- Lid of an ink tank; links pump, valves and sensors. 300 a year.
- Datum: rim centre; X right, Y back.
- Rim 160 square, mouth 122; M4 screws at 0 and ±72.
- Pump (-30, 35): ports Y ±8, M4 at ±17.
- Valves (-58, -40), (-40, -40), (-22, -40), (12, 41): ports Y ±5, M3 at ±(5, 11).
- Venturi (0, -35): O-rings 10.2 and 8.9 outside, 3.5 and 20 deep, suction between; M3 at Y ±9.
- M4 level pins: Y 0, X 10, 24, 38, 52.
- M20 × 1.5 filler (-38, -6).
- M5 on top: (30, 36), (45, 36), (56, 36), (-40, -64); into the tank: Y -45, X 20, 35, 50.
- M8 suction pipe below (-30, 27).
- Edges: M5 per valve; M8 from pump (rear) and filter (right).
- Solvent ink, 450 kPa at most.

Drilled passages replace most of the hoses between the units. I mill the block from acetal plate, which stands up to the solvent and drills cleanly. It is 160 mm square and 24 thick.

Two 6.8 mm galleries run 10 mm above the lower face, one for pressure and one for suction. The longer is 77 mm, about 11 diameters, and is drilled from the left edge, where a plug closes it. Threads for fittings go about two diameters deep, since plastic threads are weak.

The venturi's bore is stepped, 9.8 then 8.5 mm, so the lower O-ring passes the gallery's edge without touching it. Each ring gets 0.2 mm of squeeze on each side and enters over a 15° cone, 1.5 mm long, that doesn't shave it.

Below, a groove 2.3 mm deep takes a 3 mm cord, pressed by 23%. It runs between the tank's mouth and the rim screws, so the screw holes stay dry.

CAD program (CadQuery, mm):

```python
"""Manifold."""

import cadquery as cq
from math import radians, tan

PX, NX, PY, NY, PZ, NZ = (1, 0, 0), (-1, 0, 0), (0, 1, 0), (0, -1, 0), (0, 0, 1), (0, 0, -1)
PITCH = {2: 0.4, 3: 0.5, 4: 0.7, 5: 0.8, 6: 1, 8: 1.25, 10: 1.5}  # ISO coarse threads
CLEAR = {2: 2.4, 3: 3.4, 4: 4.5, 6: 6.6}  # clearance holes


def four(x, y):
    return [(-x, -y), (x, -y), (x, y), (-x, y)]


def grown(outline, by):
    """A rounded rectangle, so much larger all round."""
    length, width, radius = outline
    return length + 2 * by, width + 2 * by, radius + by


MANIFOLD_W, MANIFOLD_H, MANIFOLD_R, GALLERY_Z = 160, 24, 8, 10
TANK_GROOVE = (131, 131, 14)
TANK_GROOVE_W = 4
TANK_GROOVE_DEPTH = 2.3
PORT_THREAD = {5: 11.5, 8: 17.5}  # fittings go two diameters into plastics
RIM_SCREWS = [(x, y) for x in (-72, 0, 72) for y in (-72, 0, 72) if x or y]
PUMP_AT, PUMP_PORTS, PUMP_SCREWS = (-30, 35), 8, four(17, 17)
PRESSURE_Y, VACUUM_Y, VALVE_PORTS, VALVE_SCREWS = 36, -35, 5, [(-5, -11), (5, 11)]
VALVES = {"ink": (-58, VACUUM_Y - VALVE_PORTS), "solvent": (-40, VACUUM_Y - VALVE_PORTS),
          "bleed": (-22, VACUUM_Y - VALVE_PORTS), "visco": (12, PRESSURE_Y + VALVE_PORTS)}
TOP_PORTS = {"feed": (56, PRESSURE_Y), "drive": (45, PRESSURE_Y), "flush": (VALVES["solvent"][0], -64)}
TANK_PORTS = {"return": (20, -45), "overflow": (35, -45), "vent": (50, -45)}
FILLER_AT, FILLER = (-38, -6), (20, 1.5, 12)  # M20 x 1.5: for the first fill, and for a hose that draws old ink off
SENSOR_AT, VENTURI_AT = (30, PRESSURE_Y), (0, VACUUM_Y)
LEVEL_PINS = [(10, 0), (24, 0), (38, 0), (52, 0)]
EDGE = MANIFOLD_W / 2
SIDE_PORTS = {name: ((x, EDGE if y > 0 else -EDGE, GALLERY_Z), NY if y > 0 else PY) for name, (x, y) in VALVES.items()}
MAIN_PORTS = {"pump": ((PUMP_AT[0], EDGE, GALLERY_Z), NY), "filter": ((EDGE, PRESSURE_Y, GALLERY_Z), NX)}
PICK_UP_AT, TO_GALLERY = (PUMP_AT[0], PUMP_AT[1] - PUMP_PORTS), MANIFOLD_H - GALLERY_Z
VENTURI_BORES, VENTURI_SCREWS = [(9.8, 18), (8.5, MANIFOLD_H)], [(0, -9), (0, 9)]  # stepped, so that the lower seal passes the gallery untouched
VENTURI_MOUTHS = [(VENTURI_BORES[0][0], MANIFOLD_H), (VENTURI_BORES[1][0], MANIFOLD_H - VENTURI_BORES[0][1])]  # diameter and height
SEAL_LEAD, SEAL_LEAD_ANGLE, SEAL_LEAD_R = 1.5, 15, 2  # a cone with a rounded foot eases each O-ring into its bore, ISO 3601-2


def top(points):
    return [(x, y, MANIFOLD_H) for x, y in points]


def bottom(points):
    return [(x, y, 0) for x, y in points]


def drill(body, mouths, way, d, depth):
    """Drilled holes: their mouths, the way in, diameter and depth."""
    cylinder = cq.Solid.makeCylinder(d / 2, depth, cq.Vector(0, 0, 0), cq.Vector(*way))
    return body.cut(cq.Workplane("XY").pushPoints(mouths).eachpoint(lambda loc: cylinder.moved(loc)))


def tapped(body, mouths, way, size, thread, depth, pitch=0):
    pitch = pitch or PITCH[size]
    body = drill(body, mouths, way, round(size - pitch, 1), depth)
    return drill(body, mouths, way, size, thread)


def slab(length, width, height, radius):
    return cq.Workplane("XY").rect(length, width).extrude(height).edges("|Z").fillet(radius)


def band(middle, width, height):
    length, breadth, radius = grown(middle, width / 2)
    window_length, window_breadth, window_radius = grown(middle, -width / 2)
    return slab(length, breadth, height, radius).cut(slab(window_length, window_breadth, height, window_radius))


manifold = slab(MANIFOLD_W, MANIFOLD_W, MANIFOLD_H, MANIFOLD_R)
manifold = manifold.cut(band(TANK_GROOVE, TANK_GROOVE_W, TANK_GROOVE_DEPTH))

# rim, pump and valves
manifold = drill(manifold, top(RIM_SCREWS), NZ, CLEAR[4], MANIFOLD_H)
manifold = tapped(manifold, top([(PUMP_AT[0] + x, PUMP_AT[1] + y) for x, y in PUMP_SCREWS]), NZ, 4, 10, 14)
manifold = tapped(manifold, top([(x + u, y + v) for x, y in VALVES.values() for u, v in VALVE_SCREWS]), NZ, 3, 7, 9)
manifold = drill(manifold, top([(x, y + v) for x, y in VALVES.values() for v in (-VALVE_PORTS, VALVE_PORTS)]), NZ, 2.5, TO_GALLERY)

# ports, filler and level pins
manifold = tapped(manifold, top([*TOP_PORTS.values(), SENSOR_AT]), NZ, 5, PORT_THREAD[5], TO_GALLERY)
manifold = tapped(manifold, top(TANK_PORTS.values()), NZ, 5, PORT_THREAD[5], MANIFOLD_H)
manifold = tapped(manifold, top([FILLER_AT]), NZ, FILLER[0], FILLER[2] + 4, MANIFOLD_H, FILLER[1])
manifold = tapped(manifold, top(LEVEL_PINS), NZ, 4, 11, MANIFOLD_H)
manifold = drill(manifold, bottom(LEVEL_PINS), PZ, CLEAR[4], 14)

# pick-up and pump outlet
manifold = drill(manifold, top([PICK_UP_AT]), NZ, 4.2, MANIFOLD_H)
manifold = tapped(manifold, bottom([PICK_UP_AT]), PZ, 8, PORT_THREAD[8], 20)
manifold = drill(manifold, top([(PUMP_AT[0], PUMP_AT[1] + PUMP_PORTS)]), NZ, 4.2, TO_GALLERY)

# venturi
for d, depth in VENTURI_BORES:
    manifold = drill(manifold, top([VENTURI_AT]), NZ, d, depth)
manifold = tapped(manifold, top([(VENTURI_AT[0] + x, VENTURI_AT[1] + y) for x, y in VENTURI_SCREWS]), NZ, 3, 7, 9)

# side ports and galleries
for name, (x, y) in VALVES.items():
    at, way = SIDE_PORTS[name]
    manifold = tapped(manifold, [at], way, 5, PORT_THREAD[5], EDGE - abs(y) - VALVE_PORTS + 1.5)
at, way = MAIN_PORTS["pump"]
manifold = tapped(manifold, [at], way, 8, PORT_THREAD[8], EDGE - PUMP_AT[1] - PUMP_PORTS + 2)
at, way = MAIN_PORTS["filter"]
manifold = tapped(manifold, [at], way, 8, PORT_THREAD[8], EDGE - VALVES["visco"][0] + 2)  # pressure gallery
manifold = tapped(manifold, [(-EDGE, VACUUM_Y, GALLERY_Z)], PX, 8, PORT_THREAD[8], EDGE - 3)  # vacuum gallery

# leads for the venturi's seals
for d, z in VENTURI_MOUTHS:
    lead = (
        cq.Sketch()
        .polygon([
            (0, 0),
            (0, -2 * SEAL_LEAD),
            (d / 2, -2 * SEAL_LEAD),
            (d / 2, -SEAL_LEAD),
            (d / 2 + SEAL_LEAD * tan(radians(SEAL_LEAD_ANGLE)), 0),
            (0, 0),
        ])
        .vertices(cq.selectors.NearestToPointSelector((d / 2, -SEAL_LEAD, 0)))
        .fillet(SEAL_LEAD_R)
    )
    manifold = manifold.cut(
        cq.Workplane("XZ", origin=(*VENTURI_AT, z))
        .placeSketch(lead)
        .revolve(360, (0, 0, 0), (0, 1, 0))
    )

result = manifold
```
